The two jaws of a hand-tightened pipe clamp each turn on their own hinge pin. This part ties the pins together and carries the hinge load.

- Pins: 3 mm, up to 3.1 mm over their ridges, parallel, centres 13 mm apart. It must turn freely on both.
- It lies in a slot in each jaw, 2.9 mm wide at the narrowest. The slot's floor is 6.5 mm from the pin's centre.
- Each jaw's ear is rounded at 5.75 mm about the pin; nothing should stand out beyond it.
- Each jaw swings about 200 degrees.
- Pull between the pins: 1 kN in use, and 1.9 kN once, without breaking, if the clamp is overtightened.
- Dry, -20 to 150 °C, wiped with isopropanol.
- 50,000 a year.

A flat plate in pure tension does this job, so I blank it from 2.5 mm S235 strip and nickel plate it. In the 2.9 mm slot that leaves 0.4 mm of play.

The eyes are 3.2 mm, which clears the pins' ridges. They are wider than the sheet is thick and leave 3.4 mm of metal to the edge, so they can be pierced.

The plate is 10 mm wide with fully round ends. A 5 mm end radius stays inside the ear's 5.75 mm and passes the slot's floor by over 1 mm as it turns.

Beside an eye the section is 2 x 3.4 x 2.5 = 17 mm², so 1 kN gives 59 MPa. The pin then bears on the eye with 1,000/(3 x 2.5) = 133 MPa. At 1.9 kN that rises to about 250 MPa, just over yield: the eye may stretch slightly, but the link will not break.

The model, in FreeCAD:

```python
"""Link."""

import FreeCAD as App
import Part
from FreeCAD import Vector

LINK_PITCH, LINK_W, LINK_T = 13, 10, 2.5  # at this pitch the jaws stand all but parallel on a made joint
EYE_D = 3.2  # running holes for the pins

r, y, z = LINK_W / 2, LINK_PITCH / 2, -LINK_T / 2

outline = Part.Wire([
    Part.LineSegment(Vector(r, -y, z), Vector(r, y, z)).toShape(),
    Part.Arc(Vector(r, y, z), Vector(0, y + r, z), Vector(-r, y, z)).toShape(),
    Part.LineSegment(Vector(-r, y, z), Vector(-r, -y, z)).toShape(),
    Part.Arc(Vector(-r, -y, z), Vector(0, -y - r, z), Vector(r, -y, z)).toShape(),
])
link = Part.Face(outline).extrude(Vector(0, 0, LINK_T))

for eye_y in (-y, y):
    link = link.cut(Part.makeCylinder(EYE_D / 2, LINK_T + 2, Vector(0, eye_y, z - 1)))

result = link
Part.show(result)
```
